- Closes the dry end of a hydraulic balancing cylinder on a robot's shoulder and joins it to its pivot eye.
- Tube: steel, 108 mm outside, 64 mm bore. Datum: its end face.
- Inside, a 6 mm breather hole begins 11 mm from that face, and the piston comes to within 19 mm.
- Eye: a flat face of 44 x 48 mm with an M24 thread 33 mm deep, on the cylinder's axis.
- No oil pressure on this side, only pull: 29 kN in normal work, 35 kN on a quick stroke, 44 kN when the relief valve blows at 195 bar. It varies with every stroke.
- 20 a year.

This part only passes a pull from the tube's rim to a stud in the middle. I turn both in one piece from S355, which welds well to the tube.

The M24 stud is 30 mm long, for a thread 33 deep. Its relief is 19.6 mm across, so 44 kN gives 146 MPa. A disc of the tube's diameter, 10 mm thick, carries the weld; a throat of 3 mm round the rim sees about 43 MPa from the plain pull. The weld may not reach the last 2 mm of a groove, so the disc's edge at the tube has a chamfer of 5 mm, which leaves the 3. With the 1.5 mm of the other edges no throat would be sure, and even filled to its root such a groove would give half the throat and about 86 MPa. A spigot of 63.8 x 10 mm centres the cap and ends 1 mm short of the breather hole.

The weak place is the ring outside the spigot, where only 10 mm of plate bends. Taken as a plain strip with a 22 mm lever, it sees about 190 MPa at 29 kN, 230 at 35 and 290 at 44. The ring shape helps, so the real stress is lower, but I would test this place for fatigue, and with it the weld, whose root the bending plate pries open.

CAD program (OpenSCAD, mm):

```openscad
// End cap. z = 0 is the middle of the pivot eye; the tube's end face lies at z = 86, and the stud points to -z.

$fn = 192;

EYE_L = 76;
STUD = 30;
STUD_R = 12;
CYL_D = 107.95;
CYL_Z = EYE_L + 10;  // the tube's end face
CYL_IN = 32;
WELD_GROOVE = 5;  // chamfer at the tube's square end; the weld may miss its last 2, which leaves a throat of 3
SPIGOT_R = CYL_IN - 0.1;
SPIGOT = 10;
LEAD_IN = 1.5;  // chamfer at the square outside corners
RELIEF = [9.8, 5];  // thread relief, DIN 76: radius, width

// (r, z) outline
END_CAP = [
    // stud
    [0, EYE_L - STUD],
    [STUD_R - LEAD_IN, EYE_L - STUD],
    [STUD_R, EYE_L - STUD + LEAD_IN],
    [STUD_R, EYE_L - RELIEF[1]],
    [RELIEF[0], EYE_L - RELIEF[1]],
    [RELIEF[0], EYE_L],
    // flange
    [CYL_D / 2 - LEAD_IN, EYE_L],
    [CYL_D / 2, EYE_L + LEAD_IN],
    [CYL_D / 2, CYL_Z - WELD_GROOVE],
    [CYL_D / 2 - WELD_GROOVE, CYL_Z],
    // spigot in the tube
    [SPIGOT_R, CYL_Z],
    [SPIGOT_R, CYL_Z + SPIGOT - LEAD_IN],
    [SPIGOT_R - LEAD_IN, CYL_Z + SPIGOT],
    [0, CYL_Z + SPIGOT]
];

rotate_extrude()
    polygon(END_CAP);
```
